- Presses a Ø1.5 mm rod up into a sliding carriage with 3.2 N. The force must be adjustable in place.
- Datum: rod axis; heights up from it, distances outward, mm.
- It mounts on the carriage's side face, 4.0 outward. Two M1.4 screws with Ø2.5 heads sit 1.5 up, 5 apart along the rod. Two Ø1 pins midway between them, 1.5 and 3.4 up, keep it square.
- The carriage's underside is 0.1 up. Liner flanks beside the rod hang to 0.25 below the axis.
- A fixed floor lies 3.0 below the axis, and a fixed rail 1.8 inward.
- The spring travels with the carriage and is fitted from the side.
- An overload can lift the carriage 0.15 off the rod.
- 600 a year, for indoor use.

Force, adjustment and mounting fit into one strip of spring-hard phosphor bronze, 0.3 mm thick, laser-cut and bent twice.

The plate is 8 × 4.9 mm. Its screw and pin slots allow 0.2 mm of slide up or down, which sets the force. The upper pin sits in a notch open at the top.

From the plate a leg drops, turns under the carriage and rises at 18° to a level toe beneath the rod. The leg is 3.6 mm wide at its heel and narrows to 1.8 mm at the toe, since the bending moment falls toward the rod.

The upright sees most: 6 × 3.2 × 4.15 / (3.6 × 0.3²) = 246 MPa. The bend is formed 2.5° past its seated shape, which is 0.18 mm at the rod. A 0.15 mm lift raises the stress to about 450 MPa, so soft bronze would not do.

The model, in FreeCAD:

```python
"""Clamp spring."""

import FreeCAD as App
import Part
from FreeCAD import Vector
import math

WIDTH = 28
HEIGHT = 9
ROD_X, ROD_Z = 10, 4.5
ROD_D = 1.5
SPRING_T, SPRING_BEND = 0.3, 0.6
SPRING_W, SPRING_TOP, SPRING_FOOT, SPRING_R = 8, 8.5, 3.6, 0.2
LEG_W, LEG_SLOPE = 3.6, 18  # the spring's leg rises from its heel under the carriage
TOE_W, KNEE, TOE_TIP = 1.8, 0.9, 1.3  # its level toe presses the rod into the liners
TAPER_FROM, TAPER_TO = 3, 1.2
SPRING_SET = 0.2  # the spring slides this far up or down in its slots to set that force
SIDE_SCREW_Y, SIDE_SCREW_Z, SCREW_SLOT_W = 2.5, 6, 1.7
NOTCH_Z, PIN_SLOT_W = 7.9, 1.2


def rounded(corners):
    """A face from corners (x, y, radius)."""
    points = [Vector(x, y, 0) for x, y, radius in corners]
    starts, ends, arcs = [], [], []
    for i, point in enumerate(points):
        radius = corners[i][2]
        back = (points[i - 1] - point).normalize()
        ahead = (points[(i + 1) % len(points)] - point).normalize()
        if radius:
            half = back.getAngle(ahead) / 2
            start = point + back * (radius / math.tan(half))
            end = point + ahead * (radius / math.tan(half))
            middle = point + (back + ahead).normalize() * (radius / math.sin(half) - radius)
            arcs.append(Part.Arc(start, middle, end).toShape())
        else:
            start = end = point
            arcs.append(None)
        starts.append(start)
        ends.append(end)
    edges = []
    for i, arc in enumerate(arcs):
        if arc:
            edges.append(arc)
        edges.append(Part.LineSegment(ends[i], starts[(i + 1) % len(points)]).toShape())
    return Part.Face(Part.Wire(edges))


def strip(middle, thickness, radius):
    """The section of a bent strip, from the corners of its middle line and its inside radius."""
    points = [Vector(x, y, 0) for x, y in middle]
    directions = [(b - a).normalize() for a, b in zip(points, points[1:])]
    normals = [Vector(-d.y, d.x, 0) for d in directions]
    sides = []
    for side in (1, -1):
        corners = []
        for point, before, after in zip(points, normals[:1] + normals, normals + normals[-1:]):
            at = point + (before + after) * (side * thickness / 2 / (1 + before.dot(after)))
            turn = side * before.cross(after).z
            corners.append((at.x, at.y, 0 if abs(turn) < 1e-6 else radius if turn > 0 else radius + thickness))
        sides += corners[::side]
    return rounded(sides)


def spring_line():
    """The spring's middle line about the rod's axis, x outward: down the carriage's side, up to the knee, and level under the rod."""
    side, toe = WIDTH / 2 - ROD_X + SPRING_T / 2, -(ROD_D + SPRING_T) / 2
    return [(side, SPRING_TOP - ROD_Z), (side, toe - (side - KNEE) * math.tan(math.radians(LEG_SLOPE))), (KNEE, toe), (-TOE_TIP, toe)]


def leg_outline():
    """The leg seen from above: it tapers between its two bends, so that it is evenly stressed."""
    half = [(WIDTH / 2 - ROD_X + 2 * SPRING_T, LEG_W / 2), (TAPER_FROM, LEG_W / 2), (TAPER_TO, TOE_W / 2), (-TOE_TIP, TOE_W / 2)]
    return half + [(x, -y) for x, y in reversed(half)]


def slot(x, y, length, width):
    """An upright slot about (x, y), its length taken between the centres of its ends."""
    r, h = width / 2, length / 2
    a, b = Vector(x + r, y + h, 0), Vector(x - r, y + h, 0)
    c, d = Vector(x - r, y - h, 0), Vector(x + r, y - h, 0)
    edges = [
        Part.Arc(a, Vector(x, y + h + r, 0), b).toShape(),
        Part.LineSegment(b, c).toShape(),
        Part.Arc(c, Vector(x, y - h - r, 0), d).toShape(),
        Part.LineSegment(d, a).toShape(),
    ]
    return Part.Face(Part.Wire(edges))


upright = App.Placement(Vector(0, LEG_W / 2, 0), App.Rotation(Vector(1, 0, 0), 90))
leg = strip(spring_line(), SPRING_T, SPRING_BEND).extrude(Vector(0, 0, LEG_W))
leg = leg.transformed(upright.toMatrix())
outline = [Vector(x, y, -HEIGHT) for x, y in leg_outline()]
taper = Part.Face(Part.makePolygon(outline + outline[:1])).extrude(Vector(0, 0, 2 * HEIGHT))
leg = leg.common(taper)

# The plate slides on two pins and is screwed to the carriage
face = App.Placement(Vector(WIDTH / 2 - ROD_X, 0, 0), App.Rotation(Vector(1, 1, 1), 120))  # x along y, y along z
foot, top = SPRING_FOOT - ROD_Z, SPRING_TOP - ROD_Z
plate = rounded([
    (-SPRING_W / 2, foot, SPRING_R),
    (SPRING_W / 2, foot, SPRING_R),
    (SPRING_W / 2, top, SPRING_R),
    (-SPRING_W / 2, top, SPRING_R),
]).extrude(Vector(0, 0, SPRING_T))
spring = leg.fuse(plate.transformed(face.toMatrix())).removeSplitter()

slots = [
    slot(0, SIDE_SCREW_Z - ROD_Z, 2 * SPRING_SET, PIN_SLOT_W),
    slot(-SIDE_SCREW_Y, SIDE_SCREW_Z - ROD_Z, 2 * SPRING_SET, SCREW_SLOT_W),
    slot(SIDE_SCREW_Y, SIDE_SCREW_Z - ROD_Z, 2 * SPRING_SET, SCREW_SLOT_W),
    slot(0, top, 2 * (SPRING_TOP - NOTCH_Z + SPRING_SET), PIN_SLOT_W),
]
for s in slots:
    spring = spring.cut(s.extrude(Vector(0, 0, SPRING_T)).transformed(face.toMatrix()))

result = spring.removeSplitter()
Part.show(result)
```
